Design the bed that guides a dispenser's table fore and aft. Datum: mid-length, centre line and rail seats; rear, left and up are positive, in mm.

- Two 15 mm rails at ±28 across, each with eleven M3 screws on 40 pitch about +16.
- Cross members at ±242: M5 at (±50, −12), 4 mm dowels at (±48, −3).
- Motor hanging below at +196: 57 square, M4 on 47.14, pilot 38.1, face at −18.
- Idler block, 38.6 wide, sliding at −13; two M4 lock screws at −184.5, ±11 across.
- Home switch: M3 at −205.5, 23.5 and 32.5 across. Its lead and 7 × 6 mm plug go down near −202, −8.5 across.
- Deck sheets, 1.5 thick, slide into both flanks, 112 apart, undersides at −0.5.
- The carriage passes at +16, wider than the bed.

It carries 134 N on the carriage and 126 N of belt pull. 300 yearly.

Rails, belt and decks all want the same section along the whole length, so the bed is a 6063 extrusion, 484 mm long. Rail seats, motor bore and the threads from above are then milled in one holding, which keeps both rails parallel.

Solid ridges 18 mm deep stand under the rails and take their screws. Each seat keeps a shoulder 1.5 mm high for the rail's outer flank. Between the ridges a trough 39 mm wide guides the idler block over a 5 mm web.

Side walls 11 mm thick rise to 14.5 mm, 1.5 mm under the carriage. They add most of the stiffness: with I about 123,000 mm⁴, 134 N at mid-span sags FL³/48EI = 0.04 mm. Their flanks hold grooves 2 mm high and 3 mm deep for the decks.

The motor's threads sit in the lower 9 mm of the ridges, and its pilot in a 38.2 mm bore.

The model, in CadQuery:

```python
"""Y bed. The Y channel, with a groove for the deck along each flank"""

import math
import cadquery as cq

PITCH = {3: 0.5, 5: 0.8}  # ISO 261 coarse
TAP_DRILL = {3: 2.5, 5: 4.2}
CLEARANCE = {4: 4.5}  # ISO 273 medium
DRILL_ANGLE = 140
LEAD_IN = 0.4
PRESS = 0.02
SIDE_FRONT, SIDE_REAR = 70, 578
DECK_Z = 100.5
GROOVE_H = 2
GROOVE_DEPTH = 3
MEMBER_T = 12
LANE = 28  # rail centres
RAIL_W = 15
RAIL_PITCH = 40
TROUGH, RIDGE, SHOULDER_H, WALL_IN, WALL_H = 19.5, 38, 1.5, 45, 14.5
WEB_TOP, WEB_UNDER = -13, -18
CARRIAGE_L = 110
MOTOR_PITCH = 47.14
MOTOR_SEAT_D = 38.2
TEETH = 20
BELT_PITCH = 3
TENSIONER_SLOT_AT = (-17.5, 11)
SENSOR_SCREW_AT = 16.5
SENSOR_PITCH = 9
LEAD_HOLE_D, LEAD_HOLE_AT = 12, (13, 8.5)  # lets the plug of the switch's lead through the web
MM_A_TURN = TEETH * BELT_PITCH
Y_SEAT, BED_W = 101, 112
SIDE_L = SIDE_REAR - SIDE_FRONT
BED_L = SIDE_L - 2 * MEMBER_T
BED_SCREW = (50, -12)
BED_DOWEL = (48, -3)

# The belt-driven Y axis, x along the travel
TRAVEL, MIDDLE = 300, 16
MOTOR_AT, BELT_LENGTH = 196, 786
IDLER_AT = MOTOR_AT - (BELT_LENGTH - MM_A_TURN) / 2
REACH = TRAVEL / 2 + CARRIAGE_L / 2  # from the middle of the travel to the carriage's end at either limit
RAIL_SCREWS = math.ceil(2 * REACH / RAIL_PITCH)
HOME_END = MIDDLE - REACH

CONE = math.tan(math.radians(90 - DRILL_ANGLE / 2))


def tapped(m, depth):
    """Half the section of a blind tapped hole, from its mouth down."""
    full, r = m / 2, TAP_DRILL[m] / 2
    deep = depth + 3 * PITCH[m]
    return [(0, 0), (full, 0), (full, -depth), (r, -depth), (r, -deep), (0, -deep - r * CONE)]


def reamed(d, depth):
    """Half the section of a blind reamed hole, from its mouth down."""
    full, r = d / 2, (round(d, 1) - 0.2) / 2
    deep = depth + 0.5
    return [(0, 0), (full + LEAD_IN, 0), (full, -LEAD_IN), (full, -depth), (r, -depth), (r, -deep), (0, -deep - r * CONE)]


def relieved(m, depth, sunk):
    """Half the section of a through tapped hole with a clearance bore above the thread."""
    full, wide = m / 2, CLEARANCE[m] / 2
    return [(0, 0), (wide, 0), (wide, -sunk), (full, (full - wide) * CONE - sunk), (full, -depth), (0, -depth)]


def drills(section, places):
    """One cutter at each of the places, pointing into the workplane."""
    cutter = cq.Workplane("XZ").polyline(section).close().revolve(360, (0, 0, 0), (0, 1, 0)).val()
    return places.eachpoint(lambda loc: cutter.moved(loc), True)


DECK_IN = BED_W / 2 - GROOVE_DEPTH
DECK_GROOVE = DECK_Z - Y_SEAT
SEAT_OUT = LANE + RAIL_W / 2

# Half the section: belt trough, rail seat with a shoulder for the rail's outer flank, ridge, wall, deck groove
HALF_SECTION = [
    (TROUGH, WEB_TOP),
    (TROUGH, 0),
    (SEAT_OUT, 0),
    (SEAT_OUT, SHOULDER_H),
    (RIDGE, SHOULDER_H),
    (RIDGE, WEB_TOP),
    (WALL_IN, WEB_TOP),
    (WALL_IN, WALL_H),
    (BED_W / 2, WALL_H),
    (BED_W / 2, DECK_GROOVE + GROOVE_H),
    (DECK_IN, DECK_GROOVE + GROOVE_H),
    (DECK_IN, DECK_GROOVE),
    (BED_W / 2, DECK_GROOVE),
    (BED_W / 2, WEB_UNDER),
]
ROUNDED = [(RIDGE, WEB_TOP), (WALL_IN, WEB_TOP), (BED_W / 2, WALL_H), (BED_W / 2, WEB_UNDER)]


def is_rounded(edge):
    c = edge.Center()
    return any(math.hypot(abs(c.y) - y, c.z - z) < 0.01 for y, z in ROUNDED)


bed = (
    cq.Workplane("YZ")
    .polyline([*HALF_SECTION, *((-y, z) for y, z in reversed(HALF_SECTION))])
    .close()
    .extrude(BED_L / 2, both=True)
    .edges("|X")
    .filter(is_rounded)
    .fillet(1)
)

# rails
bed = bed.cut(drills(tapped(3, 8), cq.Workplane("XY", origin=(MIDDLE, 0, 0)).rarray(RAIL_PITCH, 2 * LANE, RAIL_SCREWS, 2)))

# home switch
switch_screws = [(HOME_END - SENSOR_SCREW_AT, LANE + side * SENSOR_PITCH / 2) for side in (-1, 1)]
bed = bed.cut(drills(tapped(3, 6), cq.Workplane("XY").pushPoints(switch_screws)))

# motor
motor_screws = cq.Workplane("XY", origin=(MOTOR_AT, 0, 0)).rarray(MOTOR_PITCH, MOTOR_PITCH, 2, 2)
bed = bed.cut(drills(relieved(4, -WEB_UNDER, 9), motor_screws))

# tensioner, motor seat and switch lead, through the web
web = WEB_TOP - WEB_UNDER
tensioner_x = IDLER_AT + TENSIONER_SLOT_AT[0]
for d, at in (
    (4, [(tensioner_x, -TENSIONER_SLOT_AT[1]), (tensioner_x, TENSIONER_SLOT_AT[1])]),
    (MOTOR_SEAT_D, [(MOTOR_AT, 0)]),
    (LEAD_HOLE_D, [(HOME_END - LEAD_HOLE_AT[0], -LEAD_HOLE_AT[1])]),
):
    bed = bed.cut(cq.Workplane("XY", origin=(0, 0, WEB_TOP)).pushPoints(at).circle(d / 2).extrude(-web))

# screws and dowels of the front and rear members
for side in (-1, 1):
    end = cq.Plane(origin=(side * BED_L / 2, 0, 0), xDir=(0, side, 0), normal=(side, 0, 0))
    for section, (y, z) in ((tapped(5, 13), BED_SCREW), (reamed(4 - PRESS, 6), BED_DOWEL)):
        bed = bed.cut(drills(section, cq.Workplane(end).pushPoints([(-y, z), (y, z)])))

result = bed
```
